The head of a nurse robot is a shallow box with a tablet as its face and a tilting camera on its roof. Design the roof. One a year.

Datum: the roof's middle; x toward the robot's left, y backward.

- The ABS front panel is 245 mm wide. From its back to the removable rear cover is 30 mm. ABS side walls stand under the roof's ends.
- The camera's post has a tenon 4 mm thick in x, 10 mm wide in y and 4 mm long, centred at (0, -5).
- The camera's servo block is held from below by 2.9 mm tapping screws at (-56, 0) and (-39, 0).
- The tablet is 8 mm thick and stands against the front panel. Its keys lie from x = 43 to 80, about 4 mm under the roof, and must be reached with a pen.
- Camera, block and servo weigh under 0.1 kg.

Everything on this roof is an opening in a flat strip, so it is 4 mm ABS sheet from the laser, cemented to the front panel and the side walls. Four millimetres also matches the tenon's length, so the post ends flush inside.

The strip is 245 x 30 mm and fills the space between front panel and rear cover. The tenon's slot is 4.3 x 10.3 mm, which leaves 0.15 mm a side for cement. Two 3.2 mm holes pass the screws up into the servo block.

For the keys I cut a notch from x = 40 to 84, as deep as the tablet is thick, 8 mm. It is open toward the front, where the front panel closes it into a slot. It reaches at least 3 mm past the keys at either end, so a pen finds them without taking the head apart.

CAD program (FreeCAD, mm):

```python
"""Head top."""

import FreeCAD as App
import Part
from FreeCAD import Vector

SHEET = 4
CLEAR = 3.2
HEAD_W = 245
HEAD_Y = 35
HEAD_D = 38
HEAD_IN = HEAD_D - 2 * SHEET
HEAD_MID = HEAD_Y + HEAD_D / 2
TABLET, TABLET_KEYS = (210, 125, 8), (40, 84)  # its power and volume keys lie along the top edge
TILT_Y = 49
BLOCK_X = (-64, -31)
POST_TENON = 10


def block(x0, x1, y0, y1, z0, z1):
    return Part.makeBox(x1 - x0, y1 - y0, z1 - z0, Vector(x0, y0, z0))


def plain_panel(width, y0, y1, thickness=SHEET, screws=(), holes=()):
    """A rectangle of sheet, with screw holes and other holes as (x, y, diameter)."""
    panel = block(-width / 2, width / 2, y0, y1, 0, thickness)
    for x, y, d in [*((x, y, CLEAR) for x, y in screws), *holes]:
        panel = panel.cut(Part.makeCylinder(d / 2, thickness + 2, Vector(x, y, -1)))
    return panel


BLOCK_SCREWS = [(BLOCK_X[0] + 8, 0), (BLOCK_X[1] - 8, 0)]  # from inside the head

top = plain_panel(HEAD_W, -HEAD_IN / 2, HEAD_IN / 2, screws=BLOCK_SCREWS)

slot_x, slot_y = SHEET + 0.3, POST_TENON + 0.3
slot_mid = TILT_Y - HEAD_MID
top = top.cut(block(-slot_x / 2, slot_x / 2, slot_mid - slot_y / 2, slot_mid + slot_y / 2, -1, SHEET + 1))

top = top.cut(block(*TABLET_KEYS, -HEAD_IN / 2 - 1, TABLET[2] - HEAD_IN / 2, -1, SHEET + 1))  # a pen reaches the tablet's keys here

result = top
Part.show(result)
```
